Where each lead leaves the resistor's steel case, something must keep its 4 mm glass braid off the cut edge and anchor it against a 78 N pull. Datum: the lead's axis at the inner face of the end wall, x inward.

- End wall: 1 mm thick, with a slot 7.1 mm wide, round above the axis and open below.
- Mica floor 3.4 mm below the axis; another mica sheet 3.4 mm above, added later.
- The edge of a mica card at x = 10 takes any inward push.
- A steel spacer stands 7 mm to one side of the axis.

Refractory cement is available to grip the braid, poured from above before the upper sheet goes on. The part is threaded over the lead's free end. Outside, the fitter may bend the lead in any direction. It must bear 275 °C. We use 6,000 a year.

Steatite bears the heat, and at 6,000 a year a small pressing die is justified. The bush is dry pressed along its well, bored while green and fired.

The body is 10 × 11 × 6.7 mm and fills the space between wall and card. A well of 7 × 8 mm runs straight through it from top to bottom, so pressing is simple and the mica floor closes it for pouring. The cement grips π × 4 × 7 = 88 mm² of braid, which is 0.9 MPa at 78 N. The pull then goes through the body's shoulders into the end wall, on both sides of the slot.

A neck 6.5 mm wide fills the slot with 0.3 mm at each side and stands 0.5 mm beyond the wall, so the braid meets ceramic only. The bore is 4.3 mm. Both mouths are rounded to 0.8 mm, for bending outside and threading inside. That leaves a rim of only 0.3 mm at the neck's tip, which needs careful handling.

CAD program (build123d, mm):

```python
"""Lead bush. Stands on the liner, between the end wall and the card; the lead's axis is x."""

from build123d import *

SHEET = 1
LINER_T, FACE_T, CARD_T = 0.5, 0.3, 1
LEAD_D = 4
WIRE_D = 0.1
BUSH_L, BUSH_W, BUSH_H, BUSH_R = 10, 11, 6.7, 1
BUSH_BORE = 4.3
BUSH_MOUTH_R = 0.8
BUSH_NECK_L = 1.5
BUSH_NECK_W = 6.5
WELL_L = 7
WELL_W = 8
LOW_FACE_Z = SHEET + LINER_T
CARD_Z = LOW_FACE_Z + FACE_T + WIRE_D
TAG_Z = CARD_Z + CARD_T
LEAD_Z = TAG_Z + LEAD_D / 2


def arch(width, foot_z):
    """Round above the lead's axis, straight down to its foot below it."""
    with BuildSketch() as section:
        Circle(width / 2)
        split(bisect_by=Plane.XZ, keep=Keep.BOTTOM)
        Rectangle(width, LEAD_Z - foot_z, align=(Align.CENTER, Align.MAX))
    return section.sketch


with BuildPart() as bush:
    with BuildSketch(Plane((BUSH_L / 2, 0, LOW_FACE_Z - LEAD_Z))):
        RectangleRounded(BUSH_L, BUSH_W, BUSH_R)
        RectangleRounded(WELL_L, WELL_W, BUSH_R, mode=Mode.SUBTRACT)
    extrude(amount=BUSH_H)
    with BuildSketch(Plane.YZ):
        add(arch(BUSH_NECK_W, LOW_FACE_Z))
    extrude(amount=-BUSH_NECK_L)
    with Locations(Plane.YZ):
        Hole(BUSH_BORE / 2)
    for end in (0, -1):  # bell mouths: the lead bends over the outer one, and is threaded in at the inner
        fillet(bush.faces().sort_by(Axis.X)[end].inner_wires().edges(), BUSH_MOUTH_R)

result = bush.part
```
